A servo motor's shaft, turning at up to 22,000 rpm and giving 4.3 mN m when stalled, has to drive a steel gear whose axis is 4.6 mm away. That gear has 32 teeth of module 0.2, 20 degrees, with a profile shift of -0.2, and its 1.0 mm face lies 2.6 to 3.6 mm above the motor's end face. The shaft is knurled to 1.02 mm and ends at 3.6 mm; the motor's bush stands up to 1.0 mm, and the whole must pass through a 4.05 mm hole. The shop can't hob below module 0.3. It needs 20,000 pieces a year.

At module 0.2, a 4.6 mm centre distance leaves 14 teeth beside the wheel's 32. A shift of +0.2 matches the wheel's -0.2 and just avoids undercut, which starts below about 0.18 for 14 teeth.

The shop can't hob teeth this fine, so they come ready on drawn brass rod; each pinion is only drilled, reamed, chamfered and parted. Brass is strong enough: 4.3 / 1.4 = 3.1 N on a 1.0 mm face gives about 46 MPa at the root.

The pinion is 2.2 mm long, although the wheel needs only 1.0. The rest is grip on the shaft, and it still ends 0.4 mm above the bush. The 1.0 mm bore presses onto the knurl by 0.02 mm and leaves 0.69 mm of brass under the teeth. At 3.28 mm across the tips, it passes the 4.05 mm hole.

CAD program (CadQuery, mm):

```python
"""Motor pinion. z = 0 is its end toward the motor, 1.4 mm above the motor's end face."""

import math
import cadquery as cq


class Gear:
    """Involute spur teeth."""

    def __init__(self, module, teeth, shift=0, thinning=0.01, pressure_angle=20):
        self.module = module
        self.teeth = teeth
        self.shift = shift
        self.thinning = thinning  # off each tooth, for backlash
        self.pressure_angle = pressure_angle

    @property
    def tip_d(self):
        return self.module * (self.teeth + 2 + 2 * self.shift)

    @property
    def root_d(self):
        return self.module * (self.teeth - 2.5 + 2 * self.shift)

    @property
    def base_d(self):
        return self.module * self.teeth * math.cos(math.radians(self.pressure_angle))


def polar(centre, radius, angle):
    return (centre[0] + radius * math.cos(math.radians(angle)), centre[1] + radius * math.sin(math.radians(angle)))


MOTOR_PINION = Gear(0.2, 14, 0.2, thinning=0.02)
TOOTH_CHAMFER = 0.1
MOTOR_PINION_L = 2.2
MOTOR_PINION_BORE = 1.0


def half_gap(gear, radius):
    """Half the angle between two teeth at this radius; flanks are radial inside the base circle."""
    alpha = math.radians(gear.pressure_angle)
    phi = math.acos(min(gear.base_d / 2 / radius, 1))
    half_tooth = (math.pi / 2 + 2 * gear.shift * math.tan(alpha) - gear.thinning / gear.module) / gear.teeth
    return math.degrees(math.pi / gear.teeth - half_tooth - (math.tan(alpha) - alpha) + (math.tan(phi) - phi))


def tooth_gaps(gear, width):
    """All gaps of a gear; a tooth stands on +X."""
    root_r, start_r, out_r = gear.root_d / 2, gear.base_d / 2, gear.tip_d / 2 + 0.02
    radii = [start_r + (out_r - start_r) * (k / 5) ** 1.5 for k in range(6)]
    foot, *flank = [polar((0, 0), r, half_gap(gear, r)) for r in (root_r, *radii)]
    x, y = flank[-1]
    gap = (
        cq.Workplane("XY")
        .moveTo(*foot)
        .lineTo(*flank[0])
        .spline(flank[1:], includeCurrent=True)
        .lineTo(x + gear.module, y)
        .lineTo(x + gear.module, -y)
        .lineTo(x, -y)
        .spline([(px, -py) for px, py in reversed(flank[:-1])], includeCurrent=True)
        .lineTo(foot[0], -foot[1])
        .close()
        .extrude(width)
        .val()
    )
    return (
        cq.Workplane("XY")
        .polarArray(0, 180 / gear.teeth, 360, gear.teeth)
        .eachpoint(lambda loc: gap.moved(loc))
    )


def wheel_blank(gear, width, bore):
    """A plain wheel's half section, as (diameter, height) corners."""
    c, d = TOOTH_CHAMFER, gear.tip_d
    return [(bore, c), (bore + 2 * c, 0), (d - 2 * c, 0), (d, c), (d, width - c), (d - 2 * c, width), (bore, width)]


MOTOR_PINION_BLANK = wheel_blank(MOTOR_PINION, MOTOR_PINION_L, MOTOR_PINION_BORE)

result = (
    cq.Workplane("XZ")
    .polyline([(d / 2, z) for d, z in MOTOR_PINION_BLANK])
    .close()
    .revolve(360, (0, 0, 0), (0, 1, 0))
    .cut(tooth_gaps(MOTOR_PINION, MOTOR_PINION_L))
)
```
